- First gear of a toy's drive, on the motor's shaft.
- Shaft: 2 mm, knurled. It ends 9.4 mm from the motor's face, and the motor's nose takes up the first 1.7 mm.
- Mate: an acetal crown wheel, module 0.5, 28 teeth, at right angles. Its teeth lie between 6.8 and 8 mm from its axis; the motor's face is 15.3 mm from that axis.
- Reduction wanted: 3.5 to 1.
- Duty: 8,000 rpm in play; 2.5 mN m when stalled.
- It must not creep along the shaft or slip on it, and should run quietly.
- 60,000 a year.

A reduction of 3.5 from 28 teeth asks for 8 teeth of module 0.5, so the pitch circle is only 4 mm across. Little is left between the tooth roots and a 2 mm shaft. Shifting the profile outward by 0.3 module leaves 0.57 mm round the bore instead of 0.42, and also reduces undercut.

The bore is 1.92 mm, pressed on the knurl, with a lead-in at both ends. At 5 mm the gear is much wider than the crown's 1.2 mm of teeth. The extra length grips the shaft, and covers the teeth even if the pinion sits a little off its place.

At stall the teeth carry 2.5 / 2 = 1.25 N, which moulded PA6 bears easily. It also runs well against acetal, an unlike plastic.

The part in CadQuery (millimetres):

```python
"""Motor pinion."""

import math
import cadquery as cq

PRESS_D = 1.92
FINE = 0.5
SHIFT = 0.3
BACKLASH = 0.1
MOTOR_TEETH = 8
MOTOR_PINION_W = 5


def bore(d, length):
    """A hole for a shaft, with a lead-in at both ends."""
    profile = [(d / 2 + 0.2, 0), (d / 2, 0.3), (d / 2, length - 0.3), (d / 2 + 0.2, length)]
    return (
        cq.Workplane("XZ")
        .polyline([(0, 0), *profile, (0, length)])
        .close()
        .revolve(360, (0, 0, 0), (0, 1, 0))
    )


def involute(module, count, shift, first):
    """The outline of a 20 degree spur gear whose first tooth points at the angle first."""
    angle, inv = math.radians(20), lambda a: math.tan(a) - a
    pitch = module * count / 2
    base, root, tip = pitch * math.cos(angle), pitch + module * (shift - 1.25), pitch + module * min(shift + 1, 1.1)
    half = lambda r: math.degrees((math.pi / 2 + 2 * shift * math.tan(angle) - BACKLASH / 2 / module) / count + inv(angle) - inv(math.acos(min(base / r, 1))))
    radii = [root + (tip - root) * k / 5 for k in range(6)]
    spot = lambda r, a: (r * math.cos(math.radians(a)), r * math.sin(math.radians(a)))
    sketch = cq.Workplane("XY").moveTo(*spot(root, first - half(root)))
    for k in range(count):
        mid, after = first + 360 * k / count, first + 360 * (k + 1) / count
        sketch = (
            sketch.spline([spot(r, mid - half(r)) for r in radii[1:]], includeCurrent=True)
            .lineTo(*spot(tip, mid + half(tip)))
            .spline([spot(r, mid + half(r)) for r in reversed(radii[:-1])], includeCurrent=True)
            .lineTo(*spot(root, after - half(root)))
        )
    return sketch.close()


module = FINE
count = MOTOR_TEETH
width = MOTOR_PINION_W
first = 0

result = involute(module, count, SHIFT, first).extrude(width).cut(bore(PRESS_D, width))
```
